This piece lets a loader's spring latch hold a heavy attachment. It sits at the edge of the attachment's mount plate and slopes 30° from square to it, pointing toward the loader.

Measured from the mount's centreline, on each half:
- the latch pin comes through at 400 mm and needs a clear opening about 130 mm wide, running 50 mm out from the mount plate, whose edge is cut back there;
- a side plate supports the piece from 570 to 580 mm;
- a 12 mm hooked rib stands on it from 306 to 318 mm.

When the machine bounces, the pin pulls outward, away from the mount plate, with about 12 kN. Mud and rain are normal, and the pin rubs at every coupling. Make 1,200 a year, two per attachment.

The pin pulls on whatever closes the opening's outer side, so that bar decides the plate. I make it 27 mm deep in 12 mm S355. As a simple beam over the 134 mm window it sees 12,000 × 134 / 4 / 1,458 mm³ = 276 MPa, below the 355 MPa yield; its fixed ends lower that.

The window is cut 51 mm deep and open toward the mount plate, where it runs on into the cut-back edge. This gives the pin its full room. A second window, 44 mm wide, is centred 525 mm from the centreline.

The piece is 280 mm long, from the side plate's outer face to just past the rib, and 78 mm wide. It is a flat laser-cut part. The outer corners have a 10 mm radius, the windows 3 mm.

CAD program (FreeCAD, mm):

```python
"""Latch plate."""

import FreeCAD as App
import Part
from FreeCAD import Vector

LATCH_L = 78
LATCH_W = 280
LATCH_T = 12
LATCH_BAR = 27
LATCH_WINDOWS = [(100, 134), (225, 44)]  # middle from the inner end, width


def upright_edges(shape):
    return [e for e in shape.Edges if e.BoundBox.ZLength > LATCH_T / 2]


plate = Part.makeBox(LATCH_L, LATCH_W, LATCH_T)
corners = [e for e in upright_edges(plate) if e.CenterOfMass.x > LATCH_L / 2]
plate = plate.makeFillet(10, corners)

for middle, width in LATCH_WINDOWS:
    reach = LATCH_L - LATCH_BAR
    window = Part.makeBox(
        2 * reach, width, LATCH_T, Vector(-reach, middle - width / 2, 0)
    )
    window = window.makeFillet(3, upright_edges(window))
    plate = plate.cut(window)

result = plate.removeSplitter()
Part.show(result)
```
